The roof of a tilting test chamber carries a blower motor and a circuit board that need a ventilated cover.

Take the chamber's centre and the front part of its roof as zero; y runs to the rear. Behind y = −30 mm the roof is 28 mm higher. A flange 2 mm thick stands before this step, so the step's face lies at y = −32 mm. The motor stands at x 0, y 90, is 90 mm in diameter and reaches a height of 116 mm. The board lies at the front left, under 60 mm high with its plugs. Two bought fans, 120 mm square and 25 thick with holes on 105 mm, must draw air through. The roof has M4 threads at y −195 (x ±28, ±105, ±176) and at y 195 (x ±105).

Nothing may pass 700 mm from the tilt axis, which lies 500 mm below the front roof. Fingers must stay out of the fans. The cover turns with the chamber at up to 300 deg/s. Twelve a year.

The fans hang under the top, partly over the motor. Motor, a 12.5 mm gap, fan and sheet add up to a height of 155 mm above the front roof.

The cover is one blank of 1.5 mm DC01, cut by laser and folded. Its walls stand 380 × 366 mm apart, just inside the screw rows, with 19 mm lips at front and rear. The side walls have a step that follows the roof. Sloping the top's edges brings its corner to 672 mm from the tilt axis, where a square box would reach 680.

The openings are cut in the same sheet, so no separate guards can work loose. Over each fan are rings of 5 mm slots between four spokes, and the front wall has 36 columns of 5 mm slots, shifted column by column so that the webs tie together. Four holes take pressed-in studs for the fans, and a 12.2 mm hole takes a cable gland. The blank's edges are brushed round before folding.

The model, in build123d:

```python
"""Fan housing. Heights count from the tilt axis, 500 below the front roof."""

import math
from typing import NamedTuple
from build123d import *

CLEAR = {3: 3.4, 4: 4.5, 5: 5.5, 6: 6.6, 8: 9, 10: 11, 12: 13.5, 16: 17.5}
COUNTERBORE = {3: 6.5, 4: 8, 5: 10, 6: 11, 8: 15, 10: 18, 12: 20}
X = Vector(1, 0, 0)
Z = Vector(0, 0, 1)
DOWN = (Align.CENTER, Align.CENTER, Align.MAX)


def tan(a):
    return math.tan(math.radians(a))


class Holes(NamedTuple):
    """A pattern of like holes: their mouths, the way in, the drilled size and depth, and what follows the drill."""
    at: list
    way: Vector
    d: float
    depth: float
    through: bool = True
    tap: float = 0
    thread: float = 0
    bore: tuple = ()  # counterbore: diameter, depth
    sink: float = 0
    ream: bool = False
    pitch: float = 0  # of a fine thread


def clear(at, way, m, depth, bore=0):
    return Holes(at, way, CLEAR[m], depth, bore=(COUNTERBORE[m], bore) if bore else ())


def grid(xs, ys, zs):
    return [(x, y, z) for x in xs for y in ys for z in zs]


def both(v):
    return (-v, v)


def facing(point, normal):
    return Location(Plane(origin=point, z_dir=normal))


SKIN = 2
FRONT_TOP = 500
STEP_Y = -30
STEP = 28
REAR_TOP = FRONT_TOP + STEP
HOOD_HALF, HOOD_TOP_HALF, HOOD_EAVE, HOOD_TOP, HOOD_T, HOOD_LIP = (190, 183), (157, 150), 628, 655, 1.5, 19
FAN_AT, FAN_SIZE, FAN_PITCH, GUARD_RINGS, GUARD_SLOT, GUARD_SPOKE = [(84, y) for y in both(86)], (120, 25), 105, range(16, 60, 8), 5, 7
GRILLE, GRILLE_SLOT, GRILLE_COLUMNS, GRILLE_Z = (344, 98), 5, 36, 567
HOOD_SCREW_X = (-176, -105, -28, 28, 105, 176)
HOOD_GLAND = (-160, 516)
HOOD_BOLTS = [clear(grid(HOOD_SCREW_X, [-HOOD_HALF[1] - 12], [FRONT_TOP + HOOD_T]), -Z, 4, HOOD_T), clear(grid(HOOD_SCREW_X[1::3], [HOOD_HALF[1] + 12], [REAR_TOP + HOOD_T]), -Z, 4, HOOD_T)]
FAN_STUDS = [(x + d, y + d, HOOD_TOP) for x, y in FAN_AT for d in both(FAN_PITCH / 2)]


def outline(points, on=Plane.XY, radii=None):
    """A polygon; radii rounds the corners with those numbers."""
    with BuildSketch(on) as sketch:
        with BuildLine():
            Polyline(*points, close=True)
        make_face()
        for k, r in (radii or {}).items():
            fillet(sketch.vertices().sort_by_distance(points[k])[0], r)
    return sketch.sketch


def drill(*patterns):
    for h in patterns:
        with Locations(*[facing(p, -h.way) for p in h.at]):
            if h.depth > h.thread:
                Cylinder(h.d / 2, h.depth, align=DOWN, mode=Mode.SUBTRACT)
            if h.tap:
                Cylinder(h.tap / 2, h.thread, align=DOWN, mode=Mode.SUBTRACT)
            if h.bore:
                Cylinder(h.bore[0] / 2, h.bore[1], align=DOWN, mode=Mode.SUBTRACT)


def pierce(points, way, d, depth=SKIN):
    drill(Holes(points, way, d, depth))


def leaf(on, points, t):
    """A flat stretch of sheet; the metal lies on the plane's +z side."""
    extrude(outline(points, on), t, dir=on.z_dir)


def fold(on, half, angle, t, r):
    """A bend where the plane's x axis lies, toward its +z for a positive angle. Gives the plane on which the sheet runs on along y."""
    axis = Axis(on.from_local_coords((0, 0, t + r if angle > 0 else -r)), on.x_dir * (1 if angle > 0 else -1))
    edge = Plane(on.origin, on.x_dir, -on.y_dir)
    revolve(outline([(-half, 0), (half, 0), (half, t), (-half, t)], edge), axis, abs(angle))
    return Plane(Vertex(*on.origin).rotate(axis, abs(angle)).center(), on.x_dir, on.z_dir.rotate(Axis((0, 0, 0), axis.direction), abs(angle)))


def flange(on, half, length, t):
    """A plain stretch of sheet. Gives the plane at its far edge."""
    leaf(on, [(-half, 0), (half, 0), (half, length), (-half, length)], t)
    return ahead(on, length)


def ahead(on, length):
    return Plane(on.from_local_coords((0, length, 0)), on.x_dir, on.z_dir)


def rim(on, angle, reach):
    """The plane at the edge of a base that lies reach from its middle; angle 0 is its +y edge."""
    return ahead(Plane(on.location * Rot(0, 0, angle)), reach)


def guard_slots(on):
    """A finger guard cut into the sheet: rings between four spokes."""
    with BuildSketch(on) as guard:
        for r in reversed(GUARD_RINGS):
            Circle(r + GUARD_SLOT / 2)
            Circle(r - GUARD_SLOT / 2, mode=Mode.SUBTRACT)
        for angle in (0, 90):
            Rectangle(2 * FAN_SIZE[0], GUARD_SPOKE, rotation=angle, mode=Mode.SUBTRACT)
    return guard.sketch


def grille_slots():
    """Upright slots in three courses, every other column shifted by half a slot."""
    wide, high = GRILLE
    course, web = (high + 4) / 3, 4
    with BuildSketch(Plane.XZ.offset(HOOD_HALF[1])) as grille:
        for odd, runs in enumerate(([(k * course, course - web) for k in (-1, 0, 1)], [(s * course / 2, course - web) for s in (-1, 1)] + [(s * 1.25 * course, course / 2 - web) for s in (-1, 1)])):
            for z, long in runs:
                with Locations(*[((k / (GRILLE_COLUMNS - 1) - 0.5) * (wide - GRILLE_SLOT), GRILLE_Z + z) for k in range(odd, GRILLE_COLUMNS, 2)]):
                    Rectangle(GRILLE_SLOT, long)
    return grille.sketch


t, run, drop = HOOD_T, HOOD_HALF[0] - HOOD_TOP_HALF[0], HOOD_TOP - HOOD_EAVE
pitch = math.degrees(math.atan2(drop, run))
ridge, eave, corner = 2 * t * tan(pitch / 2), 2 * t * tan(45 - pitch / 2), t + 0.2
on, step = Plane((0, 0, HOOD_TOP), X, -Z), STEP_Y - SKIN - 0.5
top = [half - ridge for half in HOOD_TOP_HALF]
with BuildPart() as hood:
    leaf(on, [(-top[0], -top[1]), (top[0], -top[1]), (top[0], top[1]), (-top[0], top[1])], t)
    for k, foot in enumerate((FRONT_TOP, None, REAR_TOP, None)):
        narrow, wide, long = top[k % 2] - 1, HOOD_HALF[k % 2] - corner - 1, math.hypot(run, drop) - ridge - eave
        hip = fold(rim(on, 90 * k, top[1 - k % 2]), narrow, pitch, t, t)
        leaf(hip, [(-narrow, 0), (narrow, 0), (wide, long), (-wide, long)], t)
        wall, wide = fold(ahead(hip, long), wide, 90 - pitch, t, t), wide + 1
        if foot:
            flange(fold(flange(wall, wide, HOOD_EAVE - eave - foot - 2 * t, t), wide, -90, t, t), wide, HOOD_LIP - t, t)
        else:  # the side walls step with the chamber's top
            way, front, rear = wall.x_dir.Y, HOOD_EAVE - eave - FRONT_TOP - 0.5, HOOD_EAVE - eave - REAR_TOP - 0.5
            leaf(wall, [(way * y, v) for y, v in ((-wide, 0), (wide, 0), (wide, rear), (step, rear), (step, front), (-wide, front))], t)
    for at in FAN_AT:
        extrude(guard_slots(Plane((*at, HOOD_TOP))), -t, mode=Mode.SUBTRACT)
    extrude(grille_slots(), -t, mode=Mode.SUBTRACT)
    pierce(FAN_STUDS, -Z, 4, t)
    pierce([(HOOD_HALF[0], *HOOD_GLAND)], -X, 12.2, t)
    drill(*HOOD_BOLTS)

result = hood.part
```
